Before a rotary drive's lever reaches its steel stop, this elastic buffer has to take 0.22 J. That is the energy of 0.045 kg m² at 180 degrees a second, the speed to which the drive's exhaust is throttled. It sits in the stop's bore, 6.2 mm wide and 24 mm deep, with a set screw behind it at 20 mm from the nose, and may stand out of the nose by up to 5 mm. At 6 bar the lever pushes with 166 N; that must press the buffer flush, so that the lever lands on steel. It has to stay in the bore without glue, through up to two landings a second, at -10 to 60 °C. A drive uses two, and the yearly need is 8,000.

Two limits pull against each other: the buffer must store 0.22 J, but never push back with more than 166 N. With force rising evenly over 4 mm, 155 N stores ½ × 155 × 0.004 = 0.3 J, so 4 mm outside the nose satisfies both, as long as the throttled exhaust holds the air back. The full 166 N over those 4 mm would add 0.66 J, and the buffer could not slow the lever at all. Its 0.3 J leave 0.08 J for the air, a mean net push of 20 N; whether the throttle keeps it that low until the lever has slowed is to be tested at 6 bar.

To be soft enough it works over its whole length. It is 24 mm long, and 4 mm of travel shortens it by only 17 %. TPU of 93 Shore A should give about the 155 N; this and the change with temperature are to be tested.

Pressed rubber needs room to swell. The stem is 5.2 mm at the nose and 5.6 mm near its root, in a 6.2 mm bore. Only a short collar of 6.45 mm touches the wall, and its grip holds the buffer in.

The tip narrows to 4.6 mm with a rounded edge. The mould parts at the collar and fills through the root, away from the struck face.

The part in FreeCAD (millimetres):

```python
"""Buffer. z = 0 lies in the sleeve's nose. The collar is tight in the bore; the stem has room to swell."""

import FreeCAD as App
import Part
from FreeCAD import Vector

EDGE = 0.5
BUFFER_OUT = 4
BUFFER_TIP_D = 4.6
BUFFER_D = 5.2
BUFFER_IN, BUFFER_ROOT_D, BUFFER_COLLAR_D, BUFFER_COLLAR_H = 20, 5.6, 6.45, 3

collar_z = BUFFER_IN - BUFFER_COLLAR_H
section = Part.Face(Part.makePolygon([
    Vector(0, 0, -BUFFER_OUT),
    Vector(BUFFER_TIP_D / 2, 0, -BUFFER_OUT),
    Vector(BUFFER_D / 2, 0, 0),
    Vector(BUFFER_ROOT_D / 2, 0, collar_z - 1),
    Vector(BUFFER_COLLAR_D / 2, 0, collar_z),
    Vector(BUFFER_COLLAR_D / 2, 0, BUFFER_IN - 1),
    Vector(BUFFER_ROOT_D / 2, 0, BUFFER_IN),
    Vector(0, 0, BUFFER_IN),
    Vector(0, 0, -BUFFER_OUT),
]))
buffer = section.revolve(Vector(0, 0, 0), Vector(0, 0, 1), 360)
tip_edges = [e for e in buffer.Edges if abs(e.CenterOfMass.z + BUFFER_OUT) < 1e-3]
buffer = buffer.makeFillet(EDGE, tip_edges)

result = buffer
Part.show(result)
```
